Behind an actuator's housing sit an encoder board and the wiring, and they need a cover that is open at both ends. The datum is the joint with the housing; the lid's inner face is at 37 mm. Housing and lid are both 80 mm square, with corners on a 105.5 mm circle. Four M3 screws on a 69 mm square run from the lid, through the cover's corners, into the housing.

Inside, keep a 75 mm square free, with corners on an 89.6 mm circle. Only midway along the left side may the wall come closer, to 34.5 mm from the axis, where leads pass. On that side, 11.5 mm from the datum, a 1.5 mm key must reach a set screw on the axis; afterwards an M3 × 3 plug closes the hole. Both joints take foam seals 1.5 mm thick and 1.5 mm wide. IP54, 1,000 a year.

The section is the same all the way along, so it is a hollow 6063-T6 extrusion, cut to 37 mm and milled at both ends. Its walls are 2.5 mm at the flats, with solid corners for the 3.4 mm screw holes.

A 2.5 mm wall is too thin for a 3 mm plug to tighten in. A rib inside, 8 mm wide and 2.5 mm high, doubles it to 5 mm at the side hole, and still stays 35 mm from the axis, clear of the leads. The M3 thread is only 3.8 mm deep and a 2.5 mm hole goes on from there, so the plug jams where the thread ends and can't fall in, while the key still passes.

Each end has a rebate 1 mm deep and 1.7 mm wide. It squeezes the 1.5 mm foam by a third and leaves a 0.8 mm rim outside it, so the screws clamp metal on metal.

The model, in FreeCAD:

```python
"""Rear cover. A rebate in each end takes a gasket, so that the screws clamp metal on metal."""

import math

import FreeCAD as App
import Part
from FreeCAD import Vector

FLANGE = 80
CORNER_D = 105.5  # the circle that the outer corners lie on, as on the housing and the lid
PLATE_T = 11.5
HOUSING_L = 123
COVER_L = 37
COVER_AT = PLATE_T + HOUSING_L
M3_CORE = 2.5
M3_CLEAR = 3.4
ROOM = 75
ROOM_CORNER_D = 89.6
ROOM_R = 3
REBATE_DEPTH = 1
REBATE_W = 1.7
PHASING_HOLE_AT, PHASING_THREAD = 146, 3.8  # a key reaches the magnet hub's set screw through it
RIB_W, RIB_H, RIB_R = 8, 2.5, 1
COVER_SCREW_SQUARE = 69


def corners(x, y):
    return [(x, y), (-x, y), (-x, -y), (x, -y)]


COVER_SCREWS = corners(COVER_SCREW_SQUARE / 2, COVER_SCREW_SQUARE / 2)


def side_hole(z, hole_radius, depth, radius=FLANGE / 2):
    """A hole that enters from -x."""
    return Part.makeCylinder(hole_radius, depth, Vector(-radius, 0, z), Vector(1, 0, 0))


def trimmed_square(width, corner_d, radius=0):
    """A square whose corners are cut by a circle."""
    half, corner_r = width / 2, corner_d / 2
    # centre of the fillet between the right side and the circle
    cx = half - radius
    cy = math.sqrt((corner_r - radius) ** 2 - cx ** 2)
    angle = math.atan2(cy, cx)
    side_end = Vector(half, cy, 0)
    arc_start = Vector(corner_r * math.cos(angle), corner_r * math.sin(angle), 0)
    arc_middle = Vector(corner_r * math.sqrt(0.5), corner_r * math.sqrt(0.5), 0)
    arc_end = Vector(arc_start.y, arc_start.x, 0)
    next_side = Vector(cy, half, 0)

    quarter = [Part.LineSegment(Vector(half, -cy, 0), side_end).toShape()]
    if radius:
        middle = Vector(cx + radius * math.cos(angle / 2), cy + radius * math.sin(angle / 2), 0)
        quarter.append(Part.Arc(side_end, middle, arc_start).toShape())
    quarter.append(Part.Arc(arc_start, arc_middle, arc_end).toShape())
    if radius:
        quarter.append(Part.Arc(arc_end, Vector(middle.y, middle.x, 0), next_side).toShape())

    edges = [
        edge.rotated(Vector(0, 0, 0), Vector(0, 0, 1), turn)
        for turn in (0, 90, 180, 270)
        for edge in quarter
    ]
    return Part.Face(Part.Wire(edges))


def room_outline(wider=0):
    """The room inside the cover, made wider all round."""
    return trimmed_square(ROOM + 2 * wider, ROOM_CORNER_D + 2 * wider, ROOM_R + wider)


def cover_section():
    """The cover's extrusion, with a rib inside that thickens the wall for the side hole."""
    length = Vector(0, 0, COVER_L)
    die = trimmed_square(FLANGE, CORNER_D).extrude(length)
    die = die.cut(room_outline().extrude(length))
    rib = Part.makeBox(RIB_H, RIB_W, COVER_L, Vector(-ROOM / 2, -RIB_W / 2, 0))
    die = die.fuse(rib).removeSplitter().Solids[0]
    rib_edges = [
        e for e in die.Edges
        if e.BoundBox.ZLength > COVER_L / 2 and abs(e.CenterOfMass.y) < RIB_W
    ]
    return die.makeFillet(RIB_R, rib_edges)


cover = cover_section()

rebate = room_outline(REBATE_W).extrude(Vector(0, 0, REBATE_DEPTH))
cover = cover.cut(rebate)
cover = cover.cut(rebate.translated(Vector(0, 0, COVER_L - REBATE_DEPTH)))

for x, y in COVER_SCREWS:
    cover = cover.cut(Part.makeCylinder(M3_CLEAR / 2, COVER_L, Vector(x, y, 0)))

phasing_z = PHASING_HOLE_AT - COVER_AT
cover = cover.cut(side_hole(phasing_z, M3_CORE / 2, FLANGE - ROOM + RIB_H))
cover = cover.cut(side_hole(phasing_z, 1.5, PHASING_THREAD))

result = cover
Part.show(result)
```
